- A pivoted lever that presses a copper contact on a fuse tube's contact bar and guides the tube in. Outdoors; 20,000 a year.
- Datum: pivot axis. The 4 mm pin turns in cheeks 24 mm apart.
- Spring: 20 mm outside, 2.5 mm wire, 37 mm behind; its top is 18 mm up, pushing with 146 N. A rivet head fills the lowest 3.6 mm of its 21.5 mm length.
- Bar: 7 mm thick, 77.7 mm forward, 40.8 mm down.
- Contact to carry: 13 x 2 mm strip over the bar, its leg 10 mm behind the bar, fixed by an M5 bolt 9 mm below bar centre. Its 3.1 mm ridge, 6 mm ahead of the bar, needs adjustable backing.
- Tube's fin: 8 mm thick, rear edge 8 mm behind the bar, 15 to 24 mm below it. It arrives up to 13 mm aside and may overrun 1.5 mm.
- Cover: 26 mm up. The bar end must follow 3 mm down.

Lever, spring seat and guide lie in different planes, so I cast them as one brass piece by the lost-wax process and machine only the holes.

The body is 13 mm wide, like the contact. A sleeve 7 mm thick and 23 mm long holds the pin and leaves 0.5 mm to each cheek. The levers turn 146 N into 146 x 37/78, or about 70 N, on the bar.

A 15 mm peg inside the spring centres it and meets the rivet head after 4.5°. That lifts the bar end 6 mm, about twice the ridge. The tail's top stands 2 mm below the cover, which lets the bar end follow 3.3 mm down.

The 7 mm heel takes the contact's bolt. A tapped M3 hole above the ridge takes a backing screw.

Below, a fork opens to 34 mm, so the fin enters from 13 mm aside. It narrows at 30° a side to a 10 mm slot, which holds the fin to 1 mm either way. The slot's root allows the 1.5 mm overrun.

The model, in CadQuery:

```python
"""Latch."""

import cadquery as cq
from math import cos, radians, sin, tan

SIDE = cq.Plane((0, 0, 0), (0, -1, 0), (-1, 0, 0))


def polar(r, angle, centre=(0, 0)):
    return centre[0] + r * cos(radians(angle)), centre[1] + r * sin(radians(angle))


def at(u, z):
    return 0, -u, z


CLEAR = {5: 5.5, 8: 9, 12: 14}
POST_Z = 38
POST_L = 394
TOP_Z = POST_Z + POST_L + 0.5  # underside of the bracket whose cheeks carry the pin
SHEET_T = 2
HINGE_U, HINGE_Z, LEAN = 126, 19, 4  # the fuse tube's hinge, and the tube's lean in degrees
TUBE_A = 44
UPPER_H = 346
UPPER_D = 39
BAR_D = 7
BAR_AT = (-39, 36.5)
FIN_A, FIN_H = -45.5, (12, 21)  # runs into the latch's guide
BUS_T = 3
SPRING_U = 43
BUS_Z = TOP_Z + SHEET_T + BUS_T
LATCH_U = 80
LATCH_Z = 441
LATCH_W = 13
LATCH_PIN = 4
HUB_R = 5
SLEEVE_D, SLEEVE_L = 7, 23  # cast on the latch, with wall enough to be reamed
SPRING_D = 20
SPRING_WIRE = 2.5
SPRING_L = 21.5
TAIL_T = 6
LIFT = 4.5
SEAT_RIVET = 6
CONTACT_T, FOOT_T, NOSE_L = 2, 4.5, 22.5
LEG_U = 10
HEEL_T = 7
LUG_DROP = 9
GUIDE_H, GUIDE_SLOT, GUIDE_MOUTH, GUIDE_FLARE, GUIDE_KNEE, GUIDE_T = (-26, -16), 10, 34, 30, -2, 4  # leads the carrier in and holds it sideways
OVERTRAVEL = 1.5  # then the fin meets the guide's root
RIDGE_TURN = 50
RIDGE_FLAT = 1.2
SEAT_FLAT, (RIDGE_COS, RIDGE_SIN) = (BAR_D / 2 - CONTACT_T) * tan(radians(RIDGE_TURN / 2)) + 0.03, polar(1, RIDGE_TURN)
RIDGE_U = SEAT_FLAT + 3 * CONTACT_T * RIDGE_SIN + RIDGE_FLAT * RIDGE_COS
CARRIER = cq.Location(at(HINGE_U, HINGE_Z), (1, 0, 0), LEAN)
UPPER = CARRIER * cq.Location(at(TUBE_A, UPPER_H))
BAR = cq.Vector((UPPER * cq.Location(at(*BAR_AT))).toTuple()[0])
FIN = cq.Vector((UPPER * cq.Location(at(FIN_A, FIN_H[0]))).toTuple()[0])
SEAT_U, SEAT_H = -BAR.y - LATCH_U, BAR.z - LATCH_Z  # the contact bar, from the latch's pin
FOOT_H, HEEL_U = SEAT_H + BAR_D / 2 + CONTACT_T, SEAT_U - LEG_U - CONTACT_T
TAIL_U, TAIL_H = SPRING_U - LATCH_U, BUS_Z + SPRING_L - LATCH_Z


def outline(corners):
    """A face through corners (x, y) or (x, y, radius)."""
    face = cq.Sketch().polygon([c[:2] for c in corners + corners[:1]])
    for x, y, *r in corners:
        if r:
            face = face.vertices(cq.selectors.NearestToPointSelector((x, y, 0))).fillet(r[0]).reset()
    return face


def mirrored(half):
    return half + [(-x, *rest) for x, *rest in reversed(half)]


def slab(face, width):
    """A side outline, spread evenly across x."""
    return cq.Workplane(SIDE).placeSketch(face).extrude(width / 2, both=True)


def turned(corners):
    return cq.Workplane("XZ").placeSketch(outline(corners)).revolve(360, (0, 0, 0), (0, 1, 0))


GUIDE_ROOT, GUIDE_TIP = BAR.y - FIN.y - OVERTRAVEL, GUIDE_KNEE + (GUIDE_MOUTH - GUIDE_SLOT) / 2 / tan(radians(GUIDE_FLARE))
GUIDE_INSIDE = [(GUIDE_SLOT / 2, GUIDE_ROOT, 0.8), (GUIDE_SLOT / 2, GUIDE_KNEE, 6), (GUIDE_MOUTH / 2, GUIDE_TIP)]
GUIDE_OUTSIDE = [(UPPER_D / 2, GUIDE_TIP - 1.5, 1), (GUIDE_SLOT / 2 + GUIDE_T, GUIDE_KNEE - 2, 6), (GUIDE_SLOT / 2 + GUIDE_T, HEEL_U - HEEL_T - SEAT_U, 2)]


def guide_level(half):
    """An outline (x, u) from the contact bar, over the height of the latch's guide."""
    face = outline(mirrored([(x, -u, *r) for x, u, *r in half]))
    return (
        cq.Workplane("XY", origin=at(SEAT_U, SEAT_H + GUIDE_H[0]))
        .placeSketch(face)
        .extrude(GUIDE_H[1] - GUIDE_H[0])
    )


drilled = True

top, back, heel = FOOT_H + FOOT_T, TAIL_U - SPRING_D / 2, HEEL_U - HEEL_T
seat, peg = SPRING_D / 2 + 0.5, SPRING_L - 0.6 * SEAT_RIVET + TAIL_U * sin(radians(LIFT))
part = slab(outline([
    (back, TAIL_H), (back, TAIL_H + TAIL_T), (TAIL_U + 14, TAIL_H + TAIL_T, 6), (SEAT_U - 6, top + 5.5, 3), (SEAT_U + 1, top, 3), (SEAT_U + NOSE_L, top, 1),
    (SEAT_U + NOSE_L, FOOT_H), (HEEL_U, FOOT_H, 1), (HEEL_U, SEAT_H + GUIDE_H[0]), (heel, SEAT_H + GUIDE_H[0]),
    (heel, FOOT_H + 7, 1), (8, -HUB_R, 10), (-4, -HUB_R, 5), (TAIL_U + 13, TAIL_H, 3)]), LATCH_W)
part = part.union(guide_level(GUIDE_INSIDE + GUIDE_OUTSIDE))
part = part.union(
    turned([(0, -peg), (3.5, -peg), (SPRING_D / 2 - SPRING_WIRE - 1, 0, 0.8), (seat, 0), (seat, TAIL_T - 1), (0, TAIL_T - 1)])
    .translate(at(TAIL_U, TAIL_H))
)  # the peg guides the spring and stops the lift
part = part.union(cq.Workplane("YZ").circle(SLEEVE_D / 2).extrude(SLEEVE_L / 2, both=True))
if drilled:
    part = (
        part
        .cut(cq.Workplane("YZ").circle(LATCH_PIN / 2).extrude(SLEEVE_L, both=True))
        .cut(cq.Workplane("XY", origin=at(SEAT_U + RIDGE_U, top)).circle(1.5).extrude(-FOOT_T))
        .cut(cq.Workplane("XZ", origin=at(HEEL_U, SEAT_H - LUG_DROP)).circle(CLEAR[5] / 2).extrude(-HEEL_T))
    )

result = part
```
